A small robot vacuum needs 1,200 Pa of suction with its inlet shut, from a motor that gives 0.006 N m at 13,000 rpm, clockwise seen from the motor. This piece is the bladed half of the fan wheel. Measured down from the motor's mounting face, the knurled shaft is 2.3 mm thick and ends at 11 mm; the casing's roof is at 2 mm, and two screw heads 8 mm off the axis reach 4.1 mm. The casing's wall comes within 35.4 mm of the axis. A separate front disc, 68 mm across with a 26.4 mm eye, is joined to the blades at 12.7 mm; its raised rim is 66 mm across inside. The air is filtered. Production is 60,000 a year.

Pressure follows rim speed. At 68 mm and 13,000 rpm the rim runs at 46 m/s, so ρu² is 1.2 × 46² = 2,540 Pa; at a coefficient of 0.55 that makes about 1,400 Pa, still to be tested. Nine blades sweep back 45° against the rotation, which keeps the power down when the air flows freely.

ABS is strong enough: spinning stress stays near 1,050 × 46² = 2.2 MPa. It also welds well to a front disc of the same plastic.

The back plate is 1.4 mm thick, with its top 4.8 mm below the motor's face, 0.7 mm clear of the screw heads. The blades are 6.5 mm high and 1.3 mm thick, with 1.2° of draft, and their tips fit inside the disc's rim and centre it. A tapered hub, 7 mm at its root, grips the shaft over 6 mm with 0.03 mm of interference. Feeding the mould close to the axis fills all blades alike, which helps balance.

The part in FreeCAD (millimetres):

```python
"""Impeller. The motor's mounting face is z = 48, and its shaft points down. Blades curved backward; it turns clockwise, seen from above, pressed on the shaft's knurl."""

import FreeCAD as App
import Part
from FreeCAD import Vector
from math import cos, radians, sin, tan

RIB_CORNER = 0.6
GRIP = 0.06
SCROLL_TOP = 48.0
IMPELLER_R, EYE_R, BLADES, BLADE_T, BLADE_SWEEP, BLADE_Z = 34.0, 13.2, 9, 1.3, 45.0, (35.3, 41.8)  # tips at 45 m/s: about 1400 Pa with the inlet shut
SHROUD_T = 1.0
FAN_SHAFT_D = 2.3
FAN_SHAFT_L = 11.0

UP = Vector(0, 0, 1)


def polar(radius, angle):
    return Vector(radius * cos(radians(angle)), radius * sin(radians(angle)), 0)


def slot_arc(points, r, z):
    """A round-ended slot, r to each side of the counterclockwise arc through three points, at height z."""
    start, middle, end = points
    center = Part.Circle(start, middle, end).Center
    u, v, w = [(p - center).normalize() * r for p in points]
    arcs = [
        Part.Arc(start + u, middle + v, end + w),
        Part.Arc(end + w, end + UP.cross(w), end - w),
        Part.Arc(end - w, middle - v, start - u),
        Part.Arc(start - u, start - UP.cross(u), start + u),
    ]
    return Part.Wire([arc.toShape() for arc in arcs]).translated(Vector(0, 0, z))


def edges_at(shape, z):
    """The edges that lie level at that height."""
    return [e for e in shape.Edges if all(abs(v.Z - z) < 0.001 for v in e.Vertexes) and abs(e.CenterOfMass.z - z) < 0.001]


low, high = BLADE_Z
disc = Part.makeCylinder(IMPELLER_R, 1.4, Vector(0, 0, high))

camber = [polar(EYE_R + 1, 0), polar((EYE_R + IMPELLER_R) / 2, BLADE_SWEEP * 0.55), polar(IMPELLER_R - SHROUD_T - 0.6, BLADE_SWEEP)]
root = slot_arc(camber, BLADE_T / 2, high)
tip = slot_arc(camber, BLADE_T / 2 - (high - low) * tan(radians(1.2)), low)
blade = Part.makeLoft([root, tip], True, True)
blades = [blade.rotated(Vector(0, 0, 0), UP, i * 360 / BLADES) for i in range(BLADES)]

hub_l = high - (SCROLL_TOP - FAN_SHAFT_L)
hub = Part.makeCone(3.5, 3.5 - hub_l * tan(radians(10)), hub_l, Vector(0, 0, high), Vector(0, 0, -1))

impeller = disc.multiFuse(blades + [hub]).removeSplitter()
impeller = impeller.makeFillet(RIB_CORNER, [e for e in edges_at(impeller, high) if e.Length < 2 * IMPELLER_R])
impeller = impeller.cut(Part.makeCylinder((FAN_SHAFT_D - GRIP / 2) / 2, high + 2 - low, Vector(0, 0, low)))

result = impeller
Part.show(result)
```
